This is the body of a spring balancer that helps lift a robot's arm: it swings on two trunnions and holds a compression spring which a piston squeezes toward the front with up to 19.6 kN. Measured from the trunnion axis along the rod, the spring (184 mm outside, 132 inside) bears 260 mm in front, a 60 mm rod guide is pressed in from there to 310 mm, and the 194 mm piston's spring face travels from 298 to 167 mm behind, with 22 mm of piston at its back; a cover with a 208 mm spigot and eight M8 screws on 230 mm closes the rear at 322 mm. The trunnion pins are 40 mm and pressed in 26 mm deep from faces 128 mm either side of the middle, their supports begin 131 mm out, and 200 housings a year work in dusty halls.

The spring pushes on the front wall and the trunnions hold it back, so the barrel between them is in tension. Even a 13 mm wall at 252 mm outside diameter has 9,800 mm² of iron, or 2 MPa at 19.6 kN. Casting sets the wall here, not stress.

I cast it in ductile iron, lying round a single core. The room is 226 mm across toward both ends and narrows to 200 mm in the middle. That leaves 28 mm of iron for the pressed trunnion pins, while the piston stays clear. The outside is flattened to 117 mm from the middle beside the trunnions, 14 mm from their supports.

A cast ring 127 mm across and 20 mm high centres the spring in its 132 mm bore. The nose carries the guide's 60 mm bore over 50 mm. The rear face is cut with the cover's 208 mm seat and its eight threads.

The model, in FreeCAD:

```python
"""Balancer housing."""

import math
import FreeCAD as App
import Part
from FreeCAD import Vector

TRUNNION_Y = 128
DRAFT, STOCK = 1.5, 3  # castings: degrees, and metal left on a face that is machined
BREAK = 0.5  # the chamfer on a cut edge that a hand meets
PITCH = {8: 1.25}


def polar(r, degrees):
    return r * math.cos(math.radians(degrees)), r * math.sin(math.radians(degrees))


def outline(points):
    """A face bounded by lines and tangent arcs. Anticlockwise; (x, y, r) is a corner of that radius."""
    corners = []
    for k, p in enumerate(points):
        before, after = points[k - 1], points[(k + 1) % len(points)]
        corner = Vector(p[0], p[1], 0)
        if len(p) < 3:
            corners.append([corner])
            continue
        r = p[2]
        u = (Vector(before[0], before[1], 0) - corner).normalize()
        v = (Vector(after[0], after[1], 0) - corner).normalize()
        half = u.getAngle(v) / 2
        back = r / math.tan(half)
        middle = corner + (u + v).normalize() * (r / math.sin(half) - r)
        corners.append([corner + u * back, middle, corner + v * back])
    edges = []
    for k, c in enumerate(corners):
        if len(c) == 3:
            edges.append(Part.Arc(*c).toShape())
        edges.append(Part.LineSegment(c[-1], corners[(k + 1) % len(corners)][0]).toShape())
    return Part.Face(Part.Wire(edges))


def spun(points):
    """A half section (r, z) turned about z."""
    face = outline(points).rotated(Vector(0, 0, 0), Vector(1, 0, 0), 90)
    return face.revolve(Vector(0, 0, 0), Vector(0, 0, 1), 360)


def placed(place, shape):
    return shape.transformed(place.toMatrix())


def ring(place, d, count):
    """Places on a circle of diameter d: so many, evenly spaced and straddling x."""
    angles = [(k + 0.5) * 360 / count for k in range(count)]
    return [place * App.Placement(Vector(*polar(d / 2, a), 0), App.Rotation()) for a in angles]


def faced(place, d, clear=STOCK + 1):
    """A round face; all that stands up to clear above it is cut away."""
    return placed(place, Part.makeCylinder(d / 2, clear))


def bored(place, d, depth, lead=1):
    r = d / 2
    return placed(place, spun([(0, -depth), (r, -depth), (r, -lead), (r + lead, 0), (0, 0)]))


def drafted(r, high):
    """What is left of a half width so far from the parting."""
    return r - abs(high) * math.tan(math.radians(DRAFT))


def broken_rim(place, r):
    """The edge round a faced boss is broken."""
    return placed(place, spun([(r - 2 * BREAK, BREAK), (r + BREAK, -2 * BREAK), (r + BREAK, BREAK)]))


def tapped(places, m, depth):
    drill = depth + 3 * PITCH[m]
    r, core = m / 2, (m - PITCH[m]) / 2
    tool = spun([(0, -drill), (core, -drill), (core, -depth), (r, -depth), (r, 0), (0, 0)])
    return [placed(p, tool) for p in places]


SMALL_BORE = 40  # taper roller bearing 30208
BARREL_R, BARREL_FLAT, TRUNNION_R = 126, 117, 40
NOSE_FACE_R = 48.2  # where the nose's flank meets its face
BARREL_REAR, SPRING_SEAT, NOSE_END = -322, 260, 310
ROD_GUIDE_D, SPRING_SPIGOT = 60, 127  # the spring's bore is 132, as coiled
BARREL = [(0, BARREL_REAR - STOCK), (BARREL_R, BARREL_REAR - STOCK), (BARREL_R, SPRING_SEAT + 19, 22),
          (50, SPRING_SEAT + 27, 8), (48, NOSE_END + STOCK), (0, NOSE_END + STOCK)]
BARREL_ROOM = [(0, BARREL_REAR - 10), (101, BARREL_REAR - 10), (101, -292, 6), (113, -277, 6),
               (113, -185, 20), (100, -150, 20), (100, 135, 20), (113, 170, 20),
               (113, SPRING_SEAT, 12), (SPRING_SPIGOT / 2, SPRING_SEAT, 2),
               (SPRING_SPIGOT / 2 - 1, SPRING_SEAT - 20, 4), (52, SPRING_SEAT - 20, 4), (51, SPRING_SEAT, 4),
               (ROD_GUIDE_D / 2 - 4, SPRING_SEAT), (ROD_GUIDE_D / 2 - 4, NOSE_END + 10), (0, NOSE_END + 10)]
BARREL_SCOOP = [(-175, 135), (-105, BARREL_FLAT, 300), (105, BARREL_FLAT, 200), (165, 135), (165, 160), (-175, 160)]  # (z, y)
BARREL_SPIGOT, BARREL_CIRCLE = 208, 230


def balancer_housing_casting():
    scoop = placed(App.Placement(Vector(100, 0, 0), App.Rotation(Vector(0, 1, 0), -90)),
                   outline(BARREL_SCOOP).extrude(Vector(0, 0, 200)))
    barrel = spun(BARREL).cut(scoop).cut(scoop.rotated(Vector(0, 0, 0), Vector(0, 0, 1), 180))

    high = TRUNNION_Y + STOCK
    added = [Part.makeCone(TRUNNION_R, drafted(TRUNNION_R, high), high, Vector(0, 0, 0), Vector(0, side, 0))
             for side in (-1, 1)]
    for y in (-48, 48):
        pad = Part.makeBox(22, 32, 32, Vector(-BARREL_R - 5, y - 16, -16))
        added.append(pad.makeFillet(7, [e for e in pad.Edges if e.BoundBox.XLength > 21]))
    return barrel.multiFuse(added).removeSplitter()


def balancer_housing_room():
    return spun(BARREL_ROOM)


# Places on the faces: their z points out of the metal
TRUNNION_FACES = [App.Placement(Vector(0, side * TRUNNION_Y, 0), App.Rotation(Vector(1, 0, 0), -90 * side))
                  for side in (-1, 1)]
BARREL_END = App.Placement(Vector(0, 0, BARREL_REAR), App.Rotation(Vector(1, 0, 0), 180))
NOSE_AT = App.Placement(Vector(0, 0, NOSE_END), App.Rotation())

faces = [faced(BARREL_END, 2 * BARREL_R + 4), faced(NOSE_AT, 102)] + [faced(p, 84) for p in TRUNNION_FACES]
bores = [bored(BARREL_END, BARREL_SPIGOT, 10), bored(NOSE_AT, ROD_GUIDE_D, NOSE_END - SPRING_SEAT + 1)]
bores += [bored(p, SMALL_BORE, 32) for p in TRUNNION_FACES]
taps = tapped(ring(BARREL_END, BARREL_CIRCLE, 8), 8, 18)
rims = [broken_rim(p, drafted(TRUNNION_R, TRUNNION_Y)) for p in TRUNNION_FACES]
rims += [broken_rim(BARREL_END, BARREL_R), broken_rim(NOSE_AT, NOSE_FACE_R)]

housing = balancer_housing_casting().cut(balancer_housing_room())
for tools in (faces, bores, taps, rims):
    for tool in tools:
        housing = housing.cut(tool)

result = housing.removeSplitter()
Part.show(result)
```
